A cover closes the top of a toy robot behind its tilting head and ties the two halves of the rear wing together. The datum is the middle of the robot, on the line of the wing's axles.

- Cross axles, 4.8 mm across with 1.84 mm ribs, come in from both sides; their ends are 28.2 mm from the datum. The wing blocks' faces are at ±36.1 mm.
- The head's two arms, 7.8 mm wide at ±16 mm, swing up through the cover in front of the axle line.
- The head's cross beam dips to 3.6 mm above the datum, 11 mm ahead of it.
- Neck blocks stand from 28.1 to 35.9 mm sideways, starting 12.1 mm ahead.
- The head's axle runs 16 mm ahead and 8 mm below.
- Load: the wing's 35 g, and handling.
- 100,000 a year.

This is mostly a lid, so I mould it as a 1.3 mm ABS skin and put solid plastic only where the axles enter.

The outline follows the head. Two notches from 11 to 21 mm let the arms through, with 1.1 mm at each side. Between them a tongue runs 22 mm forward. The outer parts stop 10 mm ahead, 2.1 mm short of the neck blocks.

The top slopes from 4 mm at the rear to 1.4 mm at the tongue's tip. Flat at 4 mm, it would hit the head's beam. Sloped, it is 2.4 mm high there and clears the beam by 1.2 mm. A lip stiffens the tongue's front edge.

At each end a 7.4 mm lug holds a cross socket, 7.8 mm deep. It grips the axle near its tip, and the rest of the socket guides. A side core forms each socket, and the parting follows the middle of the skin.

CAD program (build123d, mm):

```python
"""Back cover. About its axles; the head's arms swing in its two notches."""

import math
from functools import cache
from build123d import *

M = 8  # grid
PLAY = 0.1  # each block stands this far inside its cell
THICK = M - 2 * PLAY  # a beam, along its holes
WIDE = 7.4  # a beam, across its holes
AXLE, AXLE_RIB = 4.8, 1.84
GRIP, RIB_PLAY = 0.02, 0.06  # a cross hole grips only the four tips of its axle and clears the ribs' flanks: 11 to 16 N to slide, under 10 MPa in the wall
CROSS_LAND = 1
DRAFT = 0.6
SKIN = 1.3
LEAD_IN = 0.3
X, Y, Z = Vector(1, 0, 0), Vector(0, 1, 0), Vector(0, 0, 1)


def at(x, y, z, axis=Z, along=None):
    """A place: the piece's z along axis, its x along along."""
    return Plane((x, y, z), x_dir=along or (Y if abs(axis.X) > 0.9 else X), z_dir=axis).location


def oblong(x0, x1, y0, y1, r=0):
    with BuildSketch() as s:
        with Locations(((x0 + x1) / 2, (y0 + y1) / 2)):
            Rectangle(abs(x1 - x0), abs(y1 - y0))
        if r:
            fillet(s.vertices(), r)
    return s.sketch


def polygon(*corners):
    with BuildSketch() as s:
        Polygon(*corners, align=None)
    return s.sketch


def cross(tips=0.0, flanks=0.0):
    """The section of a cross axle, or of a hole that is so much larger."""
    with BuildSketch() as s:
        Rectangle(M, AXLE_RIB + flanks)
        Rectangle(AXLE_RIB + flanks, M)
        Circle((AXLE + tips) / 2, mode=Mode.INTERSECT)
    return s.sketch


def prism(outline, z0, z1, taper=DRAFT):
    """An outline that lies at z0, drawn to z1 with draft."""
    with BuildPart() as p:
        extrude(outline, abs(z1 - z0), dir=Z, taper=taper)
    return (p.part if z1 > z0 else p.part.mirror(Plane.XY)).translate((0, 0, z0))


def turned(*corners):
    """A profile of (radius, z), revolved."""
    with BuildPart() as p:
        with BuildSketch(Plane.XZ):
            Polygon(*corners, align=None)
        revolve(axis=Axis.Z)
    return p.part


def lean(depth, angle=DRAFT):
    return depth * math.tan(math.radians(angle))


def cross_mouth(depth):
    """From z = 0 down to a cross hole's grip: the lead-in, and a drafted stretch that only guides the axle."""
    with BuildPart() as p:
        add(prism(cross(2 * lean(depth) - GRIP, 2 * lean(depth) + RIB_PLAY), 0, -depth))
        add(turned((0, 0), (AXLE / 2 + LEAD_IN, 0), (AXLE / 2 - LEAD_IN, -2 * LEAD_IN), (0, -2 * LEAD_IN)))
    return p.part


@cache
def cross_socket(depth=THICK):
    """A cross hole from z = 0 downward; it grips at its far end, behind the axle's chamfer."""
    mouth = depth - 2 * CROSS_LAND - 0.4
    with BuildPart() as p:
        add(cross_mouth(mouth))
        add(prism(cross(-GRIP, RIB_PLAY), -mouth, -depth, 0))
    return p.part


def under_roof(facets, drop=0.0):
    """All that lies under some flat facets, each through three points, lowered by drop."""
    with BuildPart() as p:
        Box(160, 160, 160)
        for a, b, c in ([Vector(v) for v in facet] for facet in facets):
            normal = (b - a).cross(c - a).normalized()
            normal *= math.copysign(1, normal.Z)
            split(bisect_by=Plane(a - normal * drop, z_dir=normal), keep=Keep.BOTTOM)
    return p.part


BACK_ROOF = [((0, 6, 4), (1, 6, 4), (0, -22, 1.4))]

half, tongue, front = 4.5 * M - PLAY, 11, -22
with BuildPart() as lugs:
    with BuildSketch(Plane.YZ.offset(3.5 * M + PLAY)):
        Circle(WIDE / 2)
        Polygon((-WIDE / 2, 0), (WIDE / 2, 0), (WIDE / 2 + 0.1, M), (-WIDE / 2 - 0.1, M), align=None)
    extrude(amount=THICK)
    add(prism(oblong(3.5 * M + PLAY, 5 * M, -M, M), M, -M), mode=Mode.INTERSECT)
    mirror(about=Plane.YZ)
    add(prism(oblong(-tongue, tongue, front, front + 1.4), 1.4, -2))
    add(under_roof(BACK_ROOF, SKIN / 2), mode=Mode.INTERSECT)
with BuildPart() as p:
    add(prism(polygon((0, 6), (0, front), (tongue, front), (tongue, 0), (21, 0), (21, -10), (half, -10), (half, 6)), -M, M, 0))
    mirror(about=Plane.YZ)
    add(under_roof(BACK_ROOF), mode=Mode.INTERSECT)
    add(under_roof(BACK_ROOF, SKIN), mode=Mode.SUBTRACT)
    add(lugs.part)
    with Locations(at(half, 0, 0, X), at(-half, 0, 0, -X)):
        add(cross_socket(), mode=Mode.SUBTRACT)

result = p.part
```
